- Turns five brass cams and a gear wheel under the floor of a musical automaton, at 16 rpm.
- It runs in two upright brass brackets, 1.5 mm thick, whose inner faces are 126 mm apart. They are reamed to suit the shaft.
- Cams, wheel and an end collar have hubs 8 mm across, bored to suit. Each is clamped by one M2 set screw at any angle and place along the shaft.
- Worst load: a visitor presses a raised figure, and one cam near the middle is pushed sideways with 14 N. The shaft must spring back.
- Parts are threaded on from one end.
- A drop of oil at assembly; 100 a year.

Bending under the pressed figure sets the thickness. Between the middles of the brackets the span is 127.5 mm, so 14 N at the centre makes 446 N mm. A 2 mm shaft would see 568 MPa, about where drawn C45 yields. At 3 mm it is 168 MPa, well inside what drawn C45 bears, with 0.7 mm of spring. Going to 4 mm would leave the set screws only 2 mm of hub to hold in, instead of 2.5 mm.

Since everything is clamped where it is wanted, the shaft needs no steps, flats or grooves. It is drawn rod cut to 130 mm, so that half a millimetre shows outside each bracket, and ground centreless for a true running surface in the brass. A 0.2 mm chamfer at both ends lets hubs and brackets slide on without scraping their bores.

The part in CadQuery (millimetres):

```python
"""Camshaft."""

import cadquery as cq

SHEET = 1.5
SHAFT = 3
BRACKET_X = 63

SHAFT_L = 2 * (BRACKET_X + SHEET + 0.5)
diameter = SHAFT
length = SHAFT_L
edge = 0.2

result = cq.Workplane("XY").circle(diameter / 2).extrude(length).faces("<Z or >Z").edges().chamfer(edge)
```
